- The head of a pool robot turns on its cover, half a turn at each wall. This part is the bearing between them.
- Datum: the swivel axis, with z 0 on top of the cover's collar.
- Cover: collar bore 119 mm, outside diameter 132 mm.
- Head: a flat underside at z 1.5, and a spigot of 114.2 mm that passes down through the collar.
- Both neighbours are ASA.
- Load: up to 6 N downward in water, 11 N when standing dry. Lifting loads go elsewhere.
- Only about 70 N mm is available to turn the head, so friction matters.
- Lubricated by pool water alone, with fine sand about.
- 50,000 a year; put in by hand, without fasteners.

ASA rubbing on ASA would waste the small turning torque, so a separate acetal ring goes between. Plain acetal won't do: at 6 N, 62 mm radius and a friction coefficient of 0.2 it costs about 74 N mm. At the highest load the head may then stall, for want of about 4 N mm; only lighter loads leave margin. So the ring is moulded in acetal filled with PTFE. At a coefficient of about 0.15 it costs 56 N mm and leaves 14 to spare; that coefficient is still to be measured on wet ASA, with sand.

The flange is 1.5 mm thick, to fill the space between collar and head, and reaches 65 mm radius. A skirt 5.5 mm deep hangs in the collar and centres the ring without a fastener. Its bore of about 115.2 mm leaves 0.5 mm round the spigot, so the head stays free.

The ring is moulded and parted on the outer edge of the flange, which keeps the parting line off both sliding faces. A small bevel at the top of the bore leads the spigot in.

CAD program (build123d, mm):

```python
"""Sliding ring, of acetal filled with PTFE. The top of the cover's collar, z 0 in the brief, lies here at Z = COLLAR_Z."""

import cmath
import math
from build123d import *

LEAD_IN = 0.5
COLLAR_R = 59.5
COLLAR_Z = 138.5
CASING_Z = 140
SPIGOT_R = 57
RING_R = 65


def outline(points, axis, at, grow=0.0):
    """A closed wire square to the axis through corners (u, v, radius), moved outward by grow."""
    spot = lambda c: Vector(*{"x": (at, c.real, c.imag), "y": (c.real, at, c.imag), "z": (c.real, c.imag, at)}[axis])
    p = [complex(*q[:2]) for q in points]
    hand = math.copysign(1, sum((p[i - 1].conjugate() * p[i]).imag for i in range(len(p))))
    marks = []
    for i, q in enumerate(points):
        a, b = p[i] - p[i - 1], p[(i + 1) % len(p)] - p[i]
        a, b = a / abs(a), b / abs(b)
        half = cmath.phase(b / a) / 2
        out, convex = -1j * hand * (a + b) / abs(a + b), math.copysign(1, half * hand)
        corner = p[i] + out * grow / math.cos(half)
        r = max(q[2] + convex * grow, 0.2) if len(q) > 2 and q[2] else 0
        leg = r * abs(math.tan(half))
        marks.append((corner - a * leg, corner - convex * out * r * (1 / math.cos(half) - 1), corner + b * leg, r))
    edges = []
    for (start, middle, end, r), following in zip(marks, marks[1:] + marks[:1]):
        if r:
            edges.append(Edge.make_three_point_arc(spot(start), spot(middle), spot(end)))
        edges.append(Edge.make_line(spot(end), spot(following[0])))
    return Wire(edges)


def half_section(points):
    """The face inside corners (radius, z, corner radius), to revolve about Z."""
    return Face(outline(points, "y", 0))


bore, foot = SPIGOT_R + 0.6, COLLAR_Z - 5.5
skirt = [(bore, CASING_Z - LEAD_IN), (bore + 0.05, foot), (COLLAR_R - 0.65, foot), (COLLAR_R - 0.35, foot + 0.3), (COLLAR_R - 0.25, COLLAR_Z)]
with BuildPart() as ring:
    revolve(half_section(skirt + [(RING_R, COLLAR_Z), (RING_R, CASING_Z), (bore + 0.4, CASING_Z)]), Axis.Z)

result = ring.part
```
